The right boot stands in this piece, which ties it to an exoskeleton's leg. Boots are up to 95 mm wide.

Datum: the floor under the shank's line; distances run inward, toward the other foot.

- A steel angle, 3 thick and 36 wide at its bend, takes the load and must stay fixed in your part. Its upright is 19 to 22 inward and 56 high; its foot runs to 109 inward, 3 to 6 above the floor, with three 5 mm holes.
- A post, 8 × 24, stands against the upright's outer side from 7 above the floor. Two M4 screws hold it, put in from the boot's side at heights 22 and 48.
- An instep strap, 25 wide: its buckle is held by a 4 mm rivet on the inner side, and its stud by an M3 screw on the outer.

It must flex over the boot, grip wet ground, and keep the heel from sliding back. 100 a year.

The angle carries the load, so the rest can be soft. I injection mould it in TPU round the angle, which then can't work loose: the rubber runs through two of its holes.

The sole is 7 thick and 85 long, with 3 mm of rubber under the steel and 1 over it. Shallow cells in the underside leave ribs for grip. Grooves 3 wide and 2 deep run from its front edge to its rear edge, two through each of the four rows of cells. Without them the cells would be closed all round, and under the steel the rubber would be smooth over a width of up to 40, so water couldn't get out. Where a groove crosses the steel, 1 mm of rubber stays under it. Three 8 mm holes through the sole are left by the mould's pins, which pinch the angle at its right height.

Side walls stand 116 apart over their outsides. They are 3 thick at the buckle and 3.9 at the sole, so at least 108 is free for the boot. They rise forward into two wings for buckle and stud. A band behind the heel, from 41 to 75 high, stops the boot from sliding back.

Outside, a pocket holds the post, with walls 3 thick at the foot and 2.4 at the rim; a 12 mm window lets it be seen. A slot at least 11 wide in the boot-side wall sinks the screws' heads, so they don't rub the boot.

TPU clings to a mould, so the upright faces of side walls, heel band and pocket need at least half a degree. I give them 1 in 100, which is just over that. The mould's core leaves upward: the boot's room and the screws' slot widen that way, and so does the post's room, except where it lies on the steel. The mould's outer sides part sideways from the heel's middle. So the walls' outsides can stay upright, which keeps the seats of buckle and stud in place, and the pocket's flanks narrow outward. Ribs and edges up to 7 deep stay square, as soft TPU strips off them.

The part in CadQuery (millimetres):

```python
"""Stirrup right."""

import cadquery as cq

CLEAR = {3: 3.4, 4: 4.5, 5: 5.5, 6: 6.6}
ROD_END_B = 12
SPACER_L = 5
POST_T = 8
POST_W = 24
POST_SCREWS = (22, 48)
POST_X = -(ROD_END_B / 2 + SPACER_L + POST_T / 2)
CORE_T, CORE_W, CORE_H, CORE_L, CORE_Z, CORE_BEND = 3, 36, 56, 90, 3, 6  # the boot stands on it and keeps the post upright: 520 MPa with 70 kg on one leg
CORE_TAPER, CORE_TIP, CORE_KEYS, CORE_KEY_D, CORE_SKIN = 14, 14, (42, 60, 78), 5, 2  # the rubber runs through the first two key holes; the mould's pilot stands in the last
CORE_RESTS, CORE_REST_D = [(-10, 20), (10, 20), (0, CORE_KEYS[-1])], 8  # the mould's pins pinch the core here, from below and above
SOLE_T, SOLE_Y, STIRRUP_W, STIRRUP_WALL = 7, (-45, 40), 116, 3
TREAD_RIB, TREAD_CELLS = 4, 4  # the tread is as deep as the rubber under the core
GROOVE_W, GROOVE_H, GROOVE_AT = 3, 2, (-4, 8)  # from each cell's middle, so that they leave no feather edge beside the holes of the mould's pins
STIRRUP_DRAFT = 0.01  # upright faces lean by 1 in 100, or 0.57 degrees
STIRRUP_X = POST_X - POST_T / 2 - CORE_T
POCKET_H, POCKET_WALL, POCKET_WINDOW, POCKET_SILL, GUSSET_Y = 63, 3, 12, 10, 27
SCREW_SLOT_W, SCREW_SLOT_Z = 11, POST_SCREWS[0] - 7
HEEL_Y, HEEL_DEPTH, HEEL_Z = 46, 36, (41, 75)
INNER_WING = [(-47, 30), (-158, 133), (-138, 158), (-48, 80), (10, 74)]
OUTER_WING = [(-47, 30), (-106, 82), (-82, 109), (-46, 80), (10, 76)]
BUCKLE_AT = 68
BUCKLE_HOLE = 4.2
HOOK_AT = 14
HOOK_HOLE = 3.2


def whole(half):
    return [*half, *((-x, z) for x, z in reversed(half))]


CORE_HEEL = CORE_Z + CORE_T + CORE_BEND  # where the bend ends and the post begins to bear
CORE_FOOT = [(CORE_W / 2, 0), (CORE_W / 2, CORE_TAPER), (CORE_TIP / 2, CORE_L)]
CORE_UPRIGHT = [(CORE_W / 2, 0), (CORE_W / 2, CORE_HEEL + 4), (CORE_TIP / 2, CORE_H)]


def make_stirrup_core():
    """Hardened steel angle in the stirrup, widest at its bend: y runs under the boot from the post's inner face."""
    side = (
        cq.Workplane("YZ")
        .polyline([(0, CORE_H), (0, CORE_Z), (CORE_L, CORE_Z), (CORE_L, CORE_Z + CORE_T), (CORE_T, CORE_Z + CORE_T), (CORE_T, CORE_H)])
        .close()
        .extrude(CORE_W / 2, both=True)
        .edges(cq.selectors.NearestToPointSelector((0, CORE_T, CORE_Z + CORE_T)))
        .fillet(CORE_BEND)
        .edges(cq.selectors.NearestToPointSelector((0, 0, CORE_Z)))
        .fillet(CORE_BEND + CORE_T)
    )
    foot = (
        cq.Workplane("XY")
        .polyline(whole(CORE_FOOT))
        .close()
        .pushPoints([(0, y) for y in CORE_KEYS])
        .circle(CORE_KEY_D / 2)
        .extrude(CORE_H)
    )
    upright = (
        cq.Workplane("XZ")
        .polyline(whole(CORE_UPRIGHT))
        .close()
        .pushPoints([(0, z) for z in POST_SCREWS])
        .circle(CLEAR[4] / 2)
        .extrude(-CORE_L)
    )
    return side.intersect(foot).intersect(upright)


CORE_PLACE = cq.Plane(origin=(STIRRUP_X + CORE_T, 0, 0), xDir=(0, 1, 0), normal=(0, 0, 1))
INNER_X = STIRRUP_X - STIRRUP_W
MIDDLE_X = STIRRUP_X - STIRRUP_W / 2


def on_instep(instep, x, facing, from_tip):
    """A seat on the middle line of a stirrup's wing; its x runs from the tip to the root."""
    tip, root = ((cq.Vector(x, *a) + cq.Vector(x, *b)) * 0.5 for a, b in (instep[1:3], instep[0:4:3]))
    way = (root - tip).normalized()
    return cq.Plane(origin=tip + way * from_tip, xDir=way, normal=(facing, 0, 0))


BUCKLE_SEAT, HOOK_SEAT = on_instep(INNER_WING, INNER_X, -1, BUCKLE_AT), on_instep(OUTER_WING, STIRRUP_X, 1, HOOK_AT)


def stirrup_side(x, instep):
    side = (
        cq.Workplane("YZ", origin=(x, 0, 0))
        .polyline([(SOLE_Y[0], 0), *instep, (HEEL_Y, HEEL_Z[1]), (HEEL_Y, HEEL_Z[0]), (SOLE_Y[1] + 2.5, HEEL_Z[0] - 12), (SOLE_Y[1], 0)])
        .close()
        .extrude(2 * STIRRUP_WALL)  # too thick, until the boot's room is cut
    )
    for corner, radius in zip(instep, (30, 3, 3, 45)):
        side = side.edges(cq.selectors.NearestToPointSelector((x + STIRRUP_WALL, *corner))).fillet(radius)
    return side


def boot_outline(z):
    wall = STIRRUP_WALL + STIRRUP_DRAFT * (BUCKLE_SEAT.origin.z - z)
    half = STIRRUP_W / 2 - wall
    return (
        cq.Workplane("XY", origin=(MIDDLE_X, HEEL_Y, z))
        .moveTo(half, 0)
        .ellipseArc(half, HEEL_DEPTH - wall, 0, 180)
        .lineTo(-half, -2 * STIRRUP_W)
        .lineTo(half, -2 * STIRRUP_W)
        .close()
        .val()
    )


def post_outline(z):
    depth = POST_T + STIRRUP_DRAFT * z
    return (
        cq.Workplane("XY", origin=(POST_X - POST_T / 2, 0, SOLE_T + z))
        .moveTo(depth / 2, 0)
        .rect(depth, POST_W + 2 * STIRRUP_DRAFT * z)
        .val()
    )


def make_stirrup_left():
    post_out = POST_X + POST_T / 2 + POCKET_WALL
    half = POST_W / 2 + POCKET_WALL
    stirrup = stirrup_side(INNER_X, INNER_WING).union(stirrup_side(STIRRUP_X - 2 * STIRRUP_WALL, OUTER_WING))

    heel_band = (
        cq.Workplane("XY", origin=(MIDDLE_X, HEEL_Y, HEEL_Z[0]))
        .moveTo(STIRRUP_W / 2, 0)
        .ellipseArc(STIRRUP_W / 2, HEEL_DEPTH, 0, 180)
        .close()
        .extrude(HEEL_Z[1] - HEEL_Z[0])
    )
    stirrup = stirrup.union(heel_band)

    # the boot's room widens upward, the way the mould's core leaves it
    stirrup = stirrup.cut(cq.Solid.makeLoft([boot_outline(z) for z in (0, INNER_WING[2][1])]))

    sole = (
        cq.Workplane("XY")
        .polyline([(INNER_X, SOLE_Y[0]), (STIRRUP_X, SOLE_Y[0]), (post_out, -half), (post_out, half), (STIRRUP_X, SOLE_Y[1]), (INNER_X, SOLE_Y[1])])
        .close()
        .extrude(SOLE_T)
    )
    stirrup = stirrup.union(sole)

    # pocket for the post; it narrows outward, the way the mould's side leaves it
    root = half + STIRRUP_DRAFT * (post_out - STIRRUP_X)
    pocket = (
        cq.Workplane("XY")
        .polyline([(STIRRUP_X, -root), (post_out, -half), (post_out, half), (STIRRUP_X, root)])
        .close()
        .extrude(POCKET_H)
    )
    stirrup = stirrup.union(pocket)

    # covers the core where it is wider than the pocket
    cover = (
        cq.Workplane("YZ", origin=(STIRRUP_X, 0, 0))
        .polyline(whole([(y + CORE_SKIN, z) for y, z in CORE_UPRIGHT]))
        .close()
        .extrude(CORE_T + CORE_SKIN)
    )
    # and the inside of its bend
    bend_cover = (
        cq.Workplane("XZ", origin=(STIRRUP_X - STIRRUP_WALL, 0, SOLE_T))
        .polyline([(0, 0), (0, CORE_SKIN), (-CORE_SKIN, 0)])
        .close()
        .extrude(CORE_W / 2 + CORE_SKIN, both=True)
    )
    stirrup = stirrup.union(cover).union(bend_cover)

    pitch = (STIRRUP_W - TREAD_RIB) / TREAD_CELLS
    core_skin = (
        cq.Workplane(CORE_PLACE)
        .polyline(whole([(y + CORE_SKIN, x) for y, x in CORE_FOOT]))
        .close()
        .extrude(CORE_Z)
    )
    tread = (
        cq.Workplane("XY", origin=(MIDDLE_X, sum(SOLE_Y) / 2, 0))
        .rarray(pitch, 1, TREAD_CELLS, 1)
        .rect(pitch - TREAD_RIB, SOLE_Y[1] - SOLE_Y[0] - 2 * TREAD_RIB)
        .extrude(CORE_Z)
        .cut(core_skin)
        .edges("|Z")
        .fillet(1)
    )
    stirrup = stirrup.cut(tread)

    for x in GROOVE_AT:  # water drains through these to the front and the rear edge
        grooves = (
            cq.Workplane("XY", origin=(MIDDLE_X + x, 0, 0))
            .rarray(pitch, 1, TREAD_CELLS, 1)
            .rect(GROOVE_W, 2 * STIRRUP_W)
            .extrude(GROOVE_H)
        )
        stirrup = stirrup.cut(grooves)

    for y in (-GUSSET_Y, GUSSET_Y):
        gusset = (
            cq.Workplane("XZ", origin=(0, y, 0))
            .polyline([(STIRRUP_X, SOLE_T), (STIRRUP_X + 6, SOLE_T), (STIRRUP_X + 1, HEEL_Z[1] - 6), (STIRRUP_X, HEEL_Z[1] - 6)])
            .close()
            .extrude(1.5, both=True)
        )
        stirrup = stirrup.union(gusset)

    # the post's room widens upward, except along the core
    stirrup = stirrup.cut(cq.Solid.makeLoft([post_outline(z) for z in (0, POCKET_H)]))

    # the post shows through this window
    window = cq.Workplane("XY", origin=(post_out, 0, POCKET_SILL)).rect(2 * POCKET_WALL, POCKET_WINDOW).extrude(POCKET_H)
    stirrup = stirrup.cut(window)

    # the screws' heads sink in this slot, which widens upward too
    screw_slot = (
        cq.Workplane("YZ", origin=(STIRRUP_X, 0, 0))
        .polyline(whole([(SCREW_SLOT_W / 2, SCREW_SLOT_Z), (SCREW_SLOT_W / 2 + STIRRUP_DRAFT * HEEL_Z[1], SCREW_SLOT_Z + HEEL_Z[1])]))
        .close()
        .extrude(-2 * STIRRUP_WALL)
    )
    stirrup = stirrup.cut(screw_slot)

    for seat, diameter in ((BUCKLE_SEAT, BUCKLE_HOLE), (HOOK_SEAT, HOOK_HOLE)):
        stirrup = stirrup.cut(cq.Workplane(seat).circle(diameter / 2).extrude(-(STIRRUP_WALL + 1)))

    stirrup = stirrup.cut(make_stirrup_core().val().moved(CORE_PLACE.location))
    rests = cq.Workplane(CORE_PLACE).pushPoints(CORE_RESTS).circle(CORE_REST_D / 2).extrude(SOLE_T)
    stirrup = stirrup.cut(rests)
    return max(stirrup.solids().vals(), key=lambda solid: solid.Volume())


piece = make_stirrup_left()

result = cq.Workplane(obj=piece).mirror("YZ")
```
